The encoder at the rear of a 60 mm square servo motor needs a cover against dust and oil mist; 500 are needed a year. Measured from the motor's axis and rearwards from its rear shield, the shield offers a round boss 47.95 mm across and 7 mm long with an O-ring, M3 threads at (16.5, -26) and its three quarter turns, and screw heads 5.5 mm across and 3 mm high at (-16.5, -26) and its quarter turns. The encoder fills a 45 mm circle to 32.5 mm behind the shield, and its 7.5 mm wide plug must pass out on the -x side at 18.5 mm, under an outlet cover 26 mm wide, which reaches from 8.5 to 30.5 mm behind the shield and whose two M2.5 screws sit at y = ±10, 25 mm behind the shield. The motor's mounting screws, with 8.5 mm heads, are driven in along the corners at (±24.75, ±24.75).

The corner screws need a clear path along the whole length, so the outline is a 60 mm square with 4.5 mm radius flutes. That section is constant, which suits a solid 6063 extrusion, sawn to 41 mm, then milled to 39 mm and anodised.

The cup is bored to 48 mm, 35 mm deep. It fits the shield's boss and clears the encoder, and its walls are 6 mm thick at the flats, enough for the outlet cover's 4.8 mm threads.

Open notches 6.5 mm deep at the rear seat the cap's M3 x 35 screws, which leaves 4.5 mm of screw for the shield. Four more notches, 6 mm deep, clear the heads on the shield. A 13 mm window lets the plug through and stays under the outlet cover. The rear end carries a 48 mm boss with a shallow round recess.

The model, in FreeCAD:

```python
"""Encoder cap. Origin on the motor's axis, in the end face of the rear boss; z runs toward the shield, which the cap meets at z = 39."""

import math
import FreeCAD as App
import Part
from FreeCAD import Vector

CAP_H = 39
LEAD_IN = 0.5
PITCH = {2: 0.4, 2.5: 0.45, 3: 0.5, 4: 0.7, 5: 0.8, 6: 1}
CLEAR = {2: 2.4, 2.5: 2.8, 3: 3.4, 4: 4.5, 5: 5.5, 6: 6.6}
UP = Vector(0, 0, 1)
RIGHT = Vector(1, 0, 0)


def polar(radius, angle):
    return radius * math.cos(math.radians(angle)), radius * math.sin(math.radians(angle))


def pinwheel(x, y):
    """A place and its three quarter turns."""
    return [(x, y), (-y, x), (-x, -y), (y, -x)]


FRAME = 60
MOUNT_CIRCLE = 70
MOUNT_HOLES = pinwheel(*polar(MOUNT_CIRCLE / 2, 45))
BLANK_D = 82  # round about the corners of the outline
FLUTE_R = 4.5
LOBE_R = 2
TIE_ALONG, TIE_OUT = 16.5, 26
TIE_HOLES, CAP_HOLES = pinwheel(-TIE_ALONG, -TIE_OUT), pinwheel(TIE_ALONG, -TIE_OUT)
HEAD_NOTCH_R, HEAD_NOTCH_DEPTH, CAP_NOTCH_R, CAP_NOTCH_DEPTH = 3.5, 6, 4, 6.5
CAP_BOSS_D, CAP_BOSS_H, CAP_BOSS_EDGE, CAP_BORE, CAP_FLOOR = 48, 2, 1.5, 48, 4
CAP_RECESS_D, CAP_RECESS = 24, 0.5
CAP_WINDOW_D, CAP_WINDOW_AT = 13, 20.5  # the encoder's plug passes through it, under the outlet cover
CAP = [
    (CAP_RECESS_D / 2, 0),
    (CAP_BOSS_D / 2 - CAP_BOSS_EDGE, 0),
    (CAP_BOSS_D / 2, CAP_BOSS_EDGE),
    (CAP_BOSS_D / 2, CAP_BOSS_H),
    (BLANK_D / 2, CAP_BOSS_H),
    (BLANK_D / 2, CAP_H),
    (CAP_BORE / 2 + LEAD_IN, CAP_H),
    (CAP_BORE / 2, CAP_H - LEAD_IN),
    (CAP_BORE / 2, CAP_FLOOR),
    (0, CAP_FLOOR),
    (0, CAP_RECESS),
    (CAP_RECESS_D / 2, CAP_RECESS),
]
COVER_THREAD = 4.8
SCREW_ACROSS, SCREW_ALONG, COVER_Z = 10, -5.5, 19.5


def half_section(corners):
    """The half section of a turned shape, in the XZ plane."""
    points = [Vector(r, 0, z) for r, z in corners]
    return Part.Face(Part.makePolygon(points + points[:1]))


def core_depth(d, thread):
    """How deep the tap drill's full diameter goes under a blind thread."""
    return thread + 2 * PITCH[d]


def blind_thread(d, thread, mouth, way):
    """The room of a blind tapped hole, from its mouth down."""
    core = Part.makeCylinder((d - PITCH[d]) / 2, core_depth(d, thread), mouth, way)
    return Part.makeCylinder(d / 2, thread, mouth, way).fuse(core).removeSplitter()


def upright_edges(shape):
    return [e for e in shape.Edges if e.BoundBox.ZLength > 1]


def rounded_block(x, y, z, side, height, radius):
    """A square block centred on (x, y), with rounded upright edges."""
    block = Part.makeBox(side, side, height, Vector(x - side / 2, y - side / 2, z))
    return block.makeFillet(radius, upright_edges(block))


def motor_outline(height):
    """The motor's square, fluted at the corners for its mounting screws."""
    wall = MOUNT_HOLES[0][0] - FLUTE_R
    outline = Part.makeBox(FRAME, FRAME, height, Vector(-FRAME / 2, -FRAME / 2, 0))
    outline = outline.cut([rounded_block(x, y, 0, FRAME / 2, height, FLUTE_R)
                           for x, y in pinwheel(wall + FRAME / 4, wall + FRAME / 4)])
    lobes = [e for e in upright_edges(outline)
             if max(abs(e.CenterOfMass.x), abs(e.CenterOfMass.y)) > FRAME / 2 - 0.01]
    return outline.makeFillet(LOBE_R, lobes)


def lobe_notches(holes, radius, z, height):
    """Open corners round the screws in the motor's lobes."""
    return [rounded_block(x + math.copysign(radius, x), y + math.copysign(radius, y), z, 4 * radius, height, radius)
            for x, y in holes]


def cover_screws():
    """Where a cover's screws stand on the motor's face, as (y, z)."""
    return [(side * SCREW_ACROSS, COVER_Z + SCREW_ALONG) for side in (-1, 1)]


cap = half_section(CAP).revolve(Vector(0, 0, 0), UP, 360)
cap = cap.common(motor_outline(CAP_H))
cap = cap.cut(lobe_notches(CAP_HOLES, CAP_NOTCH_R, 0, CAP_BOSS_H + CAP_NOTCH_DEPTH))
cap = cap.cut(lobe_notches(TIE_HOLES, HEAD_NOTCH_R, CAP_H - HEAD_NOTCH_DEPTH, HEAD_NOTCH_DEPTH))
cap = cap.cut([Part.makeCylinder(CLEAR[3] / 2, CAP_H, Vector(x, y, 0)) for x, y in CAP_HOLES])
cap = cap.cut(Part.makeCylinder(CAP_WINDOW_D / 2, FRAME / 4, Vector(-FRAME / 2, 0, CAP_WINDOW_AT), RIGHT))
cap = cap.cut([blind_thread(2.5, COVER_THREAD, Vector(-FRAME / 2, y, z), RIGHT) for y, z in cover_screws()])

result = cap.removeSplitter()
Part.show(result)
```
